Provide a seat for a small navigation camera on the very top of a rover's mast. The top bar is a slotted profile, 20 mm wide, with its slot facing up.

The camera stands on a ball head with a 32 mm round base and an M6 stud 8 mm long; together they weigh 0.26 kg, with the centre about 60 mm above the seat. Two M5 screws go down into nuts in the slot, 36 mm either side of the stud. Each runs in a flanged metal sleeve, 11.8 mm across and 5 mm long under a 16 mm collar. Shocks reach 3.5 g. Sun, dust and rain. Two a year.

With a load this small and two pieces a year, printed PA12 does the job without tooling. A shock gives 0.26 × 9.81 × 3.5 = 9 N, or about 0.6 N m at the bar. Tipping across the bar is worst: its edge is 10 mm from the screws, so each holds about 600 / 10 / 2 = 30 N.

The foot is 96 × 36 mm. Its ends are 5 mm thick to suit the sleeves, which sit in 12 mm holes and keep the screws from squeezing the nylon.

The stud needs 8 mm of thread, so a round boss, 34 mm across, brings the middle to that height and supports the whole base of the ball head. An 8 mm hole through it takes a brass M6 insert, melted in, as a thread in nylon would wear when cameras are changed.

CAD program (FreeCAD, mm):

```python
"""Camera foot."""

import FreeCAD as App
import Part
from FreeCAD import Vector

FOOT, FOOT_SCREW = (96, 36, 8), 36
LIMITER_D = {5: 12, 6: 14, 8: 14}
INSERT_HOLE = {6: 8, 12: 15.4}

foot = Part.makeBox(FOOT[0], FOOT[1], FOOT[2] - 3, Vector(-FOOT[0] / 2, -FOOT[1] / 2, 0))
foot = foot.makeFillet(8, [e for e in foot.Edges if e.BoundBox.ZLength > 1])
foot = foot.fuse(Part.makeCylinder(FOOT[1] / 2 - 1, FOOT[2])).removeSplitter()
for x in (-FOOT_SCREW, FOOT_SCREW):
    foot = foot.cut(Part.makeCylinder(LIMITER_D[5] / 2, FOOT[2], Vector(x, 0, 0)))
foot = foot.cut(Part.makeCylinder(INSERT_HOLE[6] / 2, FOOT[2]))

result = foot
Part.show(result)
```
